- Joins the tube of an artificial lower leg to the alignment pyramid under the socket, so that length and angle can be set. Datum: the rim where it sits on the pyramid's dome.
- Pyramid: dome of 26 mm radius, met at 17 mm from the axis. The post's top edge is 9.2 mm off the axis and 15 mm up. Its four flanks lean 14° and are gripped 11 mm up by M8 set screws at 15 N m.
- It must tilt 7° every way.
- Tube: 30 mm outside, pushed in from the far end and held by friction.
- A separate ring, 15 mm high with one M5 screw, squeezes this part onto the tube. Its bore is 33.5 mm.
- Bending at the tube's end reaches 353 N m in a proof test with 2,700 N on the toe.
- Sweat and rain. 500 a year.

Two jobs share one turned piece: a cup for the pyramid and a sleeve for the tube.

Tilted 7°, the pyramid's top edge swings out to 13.4 mm, so the cup is bored to 27 mm. The four M8 threads are square to the leaning flanks. The cup is 39 mm across there, which gives each thread about 6 mm of wall. Steel holds 15 N m in so short a thread, and 420, tempered to 30 HRC and passivated, stands sweat.

The sleeve is 33.5 mm outside and 30 mm inside. At its root 353 N m on a section modulus of 1,317 mm³ gives about 270 MPa. The tube stops on a shoulder at 21 mm and is held over 27 mm.

One slit, 2.5 mm wide with a round end, runs from 25 mm to the open end at 48 mm. It lets the 1.75 mm wall close under the ring, and it starts above the highly stressed root.

CAD program (OpenSCAD, mm):

```openscad
// Clamp adapter.

$fn = 96;

DOME_R = 26;
RIM_R = 17;
PYRAMID_TOP = 17.5;
PYRAMID_Z = [5.4, 15];
PYRAMID_LEAN = 14;
RECEIVER_BORE = 27;
GRIP_Z = 11;
GRIP_SCREW = 8;  // class 45H, in zinc-flake steel, at 15 N m
PYLON_D = 30;
SLEEVE_D = 33.5;
TUBE_SEAT = 21;
CLAMP_LENGTH = 48;
CLAMP_SLIT = [2.5, 25];

function unit(v) = v / norm(v);

// Arc points that round the outer corner p, on a counterclockwise path from one point to the next.
function rounded(from, p, to, r, steps = 8) =
    let (
        back = unit(from - p),
        on = unit(to - p),
        half = acos(back * on) / 2,
        inward = unit(back + on),
        centre = p + inward * r / sin(half),
        middle = atan2(-inward[1], -inward[0])
    )
    [for (k = [0:steps])
        let (t = middle + (90 - half) * (2 * k / steps - 1))
        centre + r * [cos(t), sin(t)]];

// Profile points of the spherical seat, from one radius to another.
function dome(r0, r1, steps = 12) =
    let (
        a = asin(r0 / DOME_R),
        b = asin(r1 / DOME_R),
        low = sqrt(pow(DOME_R, 2) - pow(RIM_R, 2))
    )
    [for (k = [0:steps])
        let (t = a + (b - a) * k / steps)
        [DOME_R * sin(t), DOME_R * cos(t) - low]];

function pyramid_half(z) = PYRAMID_TOP / 2 + (z - PYRAMID_Z[1]) * tan(PYRAMID_LEAN);

// The cup that sits on a pyramid's dome; above: the rest of the profile, from outside to inside.
module receiver_blank(above) {
    rotate_extrude()
        polygon(concat(
            dome(RECEIVER_BORE / 2, RIM_R),
            [[18, 0], [18, 2]],
            rounded([18, 2], [19.5, 4.5], [19.5, 12.5], 2),
            rounded([19.5, 4.5], [19.5, 12.5], above[0], 2),
            above
        ));
}

function sleeve(length, hole) =
    let (r = SLEEVE_D / 2)
    [
        [r, 17],
        [r, length - 0.4],
        [r - 0.4, length],
        [hole / 2 + 0.4, length],
        [hole / 2, length - 0.4],
        [hole / 2, TUBE_SEAT],
        [RECEIVER_BORE / 2, TUBE_SEAT]
    ];

CLAMP_ADAPTER = sleeve(CLAMP_LENGTH, PYLON_D);

module receiver(above) {
    difference() {
        receiver_blank(above);
        for (a = [0:90:270])
            rotate([0, 0, a])
                translate([pyramid_half(GRIP_Z), 0, GRIP_Z])
                    rotate([0, 90 + PYRAMID_LEAN, 0])
                        cylinder(d = GRIP_SCREW, h = 15);
    }
}

// A slit through one side of the sleeve, with a round end.
module clamp_slit() {
    translate([10, 0, 0])
        rotate([90, 0, 90])
            linear_extrude(10)
                hull() {
                    translate([0, CLAMP_SLIT[1] + CLAMP_SLIT[0] / 2])
                        circle(d = CLAMP_SLIT[0]);
                    translate([-CLAMP_SLIT[0] / 2, CLAMP_LENGTH])
                        square([CLAMP_SLIT[0], 3]);
                }
}

difference() {
    receiver(CLAMP_ADAPTER);
    clamp_slit();
}
```
